- Keeps lint and cardboard dust out of a truck's electrical bay, behind the slots of a side panel. A 120 mm fan moves the air.
- Datum: the rear end of the lowest slot's centre line, on the panel's inner face.
- Eleven slots, 9 mm wide, 22 apart going up, rear ends in one vertical line. They slope 4° down to the front. Lengths from the bottom: 158, 154, 149, 142, 134, 124, 113, 100, 84, 66, 44.
- A frame lies against the panel. Its opening ends 20 behind the datum. In front it follows an arc of radius 332 about a point 138 behind and 51 below the datum. From 191 above the datum it runs straight, up and back at 43°.
- Depth free behind the panel: 14 mm.
- 600 a year; replaced in service.

Open-cell foam stops lint while a small fan can still draw through it. A mat 5 thick uses about a third of the depth and leaves the air room to spread behind it. How fast it clogs has to be tested.

It is cut flat by laser, which needs no tool for the curved edge, and is glued to the panel so that it comes away with it.

The frame touches the panel, so the mat must lie inside the opening. Its front edge follows the opening 2 mm inside. The other edges are straight: 10 behind the slots, and 8 to 9 above and below them. Every slot is covered with a border left for glue. The mat is 256 high, about 200 long at the bottom and 54 at the top.

The part in CadQuery (millimetres):

```python
"""Vent filter. Drawn flat, with x to the rear and y up; the datum lies at x 336, y 866, and either face may go against the panel.
SPINE is the outline of the truck's front and top, seen from the side; the front edge of the frame's opening runs DOOR_INSET inside it."""

import cadquery as cq

SPINE = [(41, 160), (57, 1000, 420), (284, 1214, 140), (560, 1229)]
DOOR_INSET = 88
FILTER_T, FILTER_Z, FILTER_REAR = 5, (842, 1098), 346


def side_profile(inset, thickness):
    """All that lies behind the spine by more than the inset, as seen from the side."""
    corners = [(SPINE[0][0], 0), *[p[:2] for p in SPINE], (SPINE[-1][0], 0)]
    body = cq.Workplane("XY").polyline(corners).close().offset2D(-inset, "intersection").extrude(thickness)
    for x, y, radius in SPINE[1:3]:
        corner = cq.selectors.NearestToPointSelector((x, y, thickness / 2))
        body = body.edges("|Z").edges(corner).fillet(radius - inset)
    return body


low, high = FILTER_Z
frame = (
    cq.Workplane("XY")
    .box(FILTER_REAR, high - low, FILTER_T, centered=False)
    .translate((0, low, 0))
)
mat = side_profile(DOOR_INSET + 2, FILTER_T).intersect(frame)

result = mat
```
